This part holds the rear pin of a horizontal actuator. Two of them stand 15 mm apart on a 3 mm steel plate, one each side of the actuator's eye. Take the 6 mm pin as datum.

The plate's top is 35 mm below it. The plate is a tongue 50 mm wide that overhangs a 35 mm square cross tube, whose centreline lies 66 mm from the pin on the actuator's side. The actuator's gearbox starts 12 mm from the pin on that same side, and its underside is 20.5 mm below the pin's centre.

The actuator pushes and pulls along its own axis, with 900 N at peak over the pair. The tongue alone is too weak for that leverage, so please stiffen it. The assembly is welded and painted, and used outdoors. Quantity: 300 a year.

The 900 N acts 35 mm above the tongue, a moment of 31.5 N m. A bare 50 × 3 mm tongue has 75 mm³ and would see 420 N/mm², well past yield. So the lug also has to be a rib.

It is laser-cut from 3 mm S235. A 20 mm wide upright with a round head carries the 6.4 mm pin hole. Its foot runs back 83.5 mm from the pin as a strip 12 mm high, right across the cross tube to its far edge. Two such ribs with the tongue give about 335 mm³, and the stress falls to 94 N/mm². The strip's top lies 23 mm below the pin, so it passes 2.5 mm under the gearbox.

Where the upright leaves the strip, 450 N × 23 mm on a 20 × 3 mm section is 52 N/mm². The part is flat, so the pair is cut from one profile.

The model, in OpenSCAD:

```openscad
// Anchor lug, drawn lying flat: the pin's axis is z, y points up and the actuator lies toward -x.

$fn = 96;

LUG_W = 20;
LUG_T = 3;
PIN_HOLE = 6.4;
LUG_TOE = 12;  // height of the foot, which runs out as a rib
BRIDGE_TOP = 857;
SLEEVE = 35;
ANCHOR_Y = 258;
ANCHOR_T = 3;
SHIFT_Z = 895;
SHIFT_REAR_Y = 324;
rise = SHIFT_Z - BRIDGE_TOP - ANCHOR_T;
back = SHIFT_REAR_Y - ANCHOR_Y + SLEEVE / 2;
ahead = LUG_W / 2;

module tab() {
    linear_extrude(LUG_T)
        difference() {
            union() {
                circle(LUG_W / 2);
                translate([-LUG_W / 2, -rise])
                    square([LUG_W, rise]);
                translate([-back, -rise])
                    square([back + ahead, LUG_TOE]);
            }
            circle(PIN_HOLE / 2);
        }
}

tab();
```
